- One of two beams that join the side frames of a tracked chassis and carry the host machine on top. 120 a year.
- Between its ends: 1,430 mm, face to face of the side frames. Each frame's flat inner face runs from 202 to 393 mm above the ground, and its top is at 417.
- The ends are welded to those faces. Where the beam stands higher than the frame, a separate closing piece runs down onto the frame's top. All seams are closed.
- Track centres: 1,700 mm apart.
- Load: 4,000 kg, at worst all at mid-span. The chassis may also stand on two diagonal corners, which twists the beam.
- Its top must be flat, level and no more than 550 mm above the ground. At least 300 mm must stay free beneath.
- Outdoors, wet.

Twist rules out an open section, so the beam is square tube: S355, 160 × 160 × 8 mm, sawn to 1,430 mm.

At mid-span the moment is 19.6 kN × 0.85 m = 16.7 kN m. The tube's modulus is about 230 cm³, so it sees 73 MPa. The rest of the 355 MPa is kept for twist, side pushes and shocks.

The 250 mm between the two height limits holds the tube with room to spare. Set from 330 to 490 mm above the ground, its lower 63 mm meet the frame's flat face and its upper 73 mm stand over the frame's top for the closing piece.

Welding it shut would trap hot air, and later water. Two 6 mm holes in the underside, 265 mm from each end, vent it and then drain it. The top stays plain, for whatever the host's maker puts there.

The model, in build123d:

```python
"""Cross beam, along x from one end. z points up from the tube's middle, which lies 410 mm above the ground."""

from build123d import *

WIDTH = 2100
TRACK_W = 400
GAUGE = WIDTH - TRACK_W
FRAME_HALF = 135
BEAM = 160
BEAM_WALL = 8
BEAM_R = 12
BEAM_L = GAUGE - 2 * FRAME_HALF
DRAIN_D, DRAIN_FROM_END = 6, 265  # in the underside
DOWN = (Align.CENTER, Align.CENTER, Align.MAX)


def make_tube(length, height):
    with BuildPart() as tube:
        with BuildSketch(Plane.YZ):
            RectangleRounded(BEAM, height, BEAM_R)
            RectangleRounded(BEAM - 2 * BEAM_WALL, height - 2 * BEAM_WALL, BEAM_R - BEAM_WALL, mode=Mode.SUBTRACT)
        extrude(amount=length)
    return tube.part


with BuildPart() as beam:
    add(make_tube(BEAM_L, BEAM))
    with Locations((DRAIN_FROM_END, 0), (BEAM_L - DRAIN_FROM_END, 0)):  # they vent it for welding, and drain it
        Cylinder(DRAIN_D / 2, BEAM / 2, align=DOWN, mode=Mode.SUBTRACT)

result = beam.part
```
